We need 200 plates a year to close the top of a driverless truck's chassis between side plates 650 mm apart, on a bulkhead 73 to 83 mm ahead of the plate's rear edge; a sheet deck lies on it and bends down 147 mm ahead of that edge. From the centre line and the rear edge, two posts with a head, 35 kg in all, take M10 screws from below at 305 mm out and 127 ahead and at 310 out and 57 ahead, with a cable bundle at 305 out and 99 ahead. On a line 109 ahead, with left and right as seen from the front, bodies hang down from the deck: a 38 mm one 194 to the left and 21 mm ones 89, 135 and 181 to the right, while a 25 mm grab rail passes through 230 to the right and is held by three M6 screws on a 44 mm circle, one of them straight outward from the rail. Four M6 screws hold the deck, at 245 out and 25 ahead and at 40 out and 130 ahead.

Strength hardly matters here. Even in a 1.2 m/s² stop the portal pulls with only 35 x 1.2 = 42 N. At its very top, 1 m up, that would make 42 N m, or 42 / 2 / 0.07 = 300 N on a post's screws, which stand 70 mm apart. A hand on the rail pulls harder: 500 N at 0.2 m to the side of its foot make 100 N m, or 100 / 0.033 = 3 kN on one M6 screw, which holds 10 kN. What the plate must do is hold screws and let the controls through.

I choose 12 mm S235, laser cut, drilled and tapped. That gives M6 threads twice their diameter in length, so rail and deck are screwed down from above without nuts. The plate is 650 x 147 mm, fills the space between the side plates and ends where the deck bends.

The large control gets a 44 mm hole and the buttons 28 mm holes, 3 mm or more all round, so they can be fitted to the deck first and lowered in with it. The rail has a 26 mm hole. The posts have 11 mm clearance holes for their screws and a 30 mm hole each, wide enough for a grommet round the cables.

The model, in FreeCAD:

```python
"""Top plate. The origin lies on the centre line at floor level, 45 mm ahead of the plate's rear edge; x runs to the right, seen from the front, and y to the rear."""

import math
import FreeCAD as App
import Part
from FreeCAD import Vector


def sin(angle):
    return math.sin(math.radians(angle))


def cos(angle):
    return math.cos(math.radians(angle))


def tan(angle):
    return math.tan(math.radians(angle))


def polar(radius, angles):
    return [(radius * cos(a), radius * sin(a)) for a in angles]


def grid(xs, ys):
    return [(x, y) for x in xs for y in ys]


SIDES = (-1, 1)  # left and right, seen from the front
CLEAR = {3: 3.4, 4: 4.5, 5: 5.5, 6: 6.6, 8: 9, 10: 11, 12: 13.5, 16: 17.5}  # ISO 273 clearance holes
GROMMET_HOLE = 30
BODY_HALF, BODY_REAR, BODY_TOP = 335, 45, 1080
SIDE_T = 10
INNER_HALF = BODY_HALF - SIDE_T
DECK_CREASE_Y = -102
TOP_T = 12
TOP_Z = BODY_TOP - TOP_T
DECK_BOLTS = grid((-245, 245), (20,)) + grid((-40, 40), (-85,))
CONTROLS_Y, DECK_BUTTONS_X = -64, (89, 135, 181)
HAND_WHEEL_X = -194
RAIL_X = 230
RAIL_D = 25
RAIL_BOLTS = polar(22, (0, 120, 240))
POST_W = 60
POST_LEAN = 1
POST_X = BODY_HALF - POST_W / 2
POST_PLATE_T = 12
POST_BOLTS = [(0, -82), (5, -12)]
POST_CABLE = (0, -54)


def holes(diameter, points):
    """Cylinders that cut holes through the plate."""
    return [Part.makeCylinder(diameter / 2, TOP_T + 2, Vector(x, y, TOP_Z - 1)) for x, y in points]


def moved(points, by):
    return [(x + by[0], y + by[1]) for x, y in points]


def post_points(points, side, height):
    """Points of a post's end plate, seen from above, at that height along the post."""
    return [(side * (POST_X - height * tan(POST_LEAN) + x), y) for x, y in points]


plate = Part.makeBox(2 * INNER_HALF, BODY_REAR - DECK_CREASE_Y, TOP_T, Vector(-INNER_HALF, DECK_CREASE_Y, TOP_Z))

cutters = []
for side in SIDES:
    cutters += holes(CLEAR[10], post_points(POST_BOLTS, side, POST_PLATE_T / 2))
    cutters += holes(GROMMET_HOLE, post_points([POST_CABLE], side, POST_PLATE_T / 2))
cutters += holes(6, DECK_BOLTS + moved(RAIL_BOLTS, (RAIL_X, CONTROLS_Y)))
cutters += holes(44, [(HAND_WHEEL_X, CONTROLS_Y)])
cutters += holes(28, grid(DECK_BUTTONS_X, (CONTROLS_Y,)))
cutters += holes(RAIL_D + 1, [(RAIL_X, CONTROLS_Y)])

result = plate.cut(cutters)
Part.show(result)
```
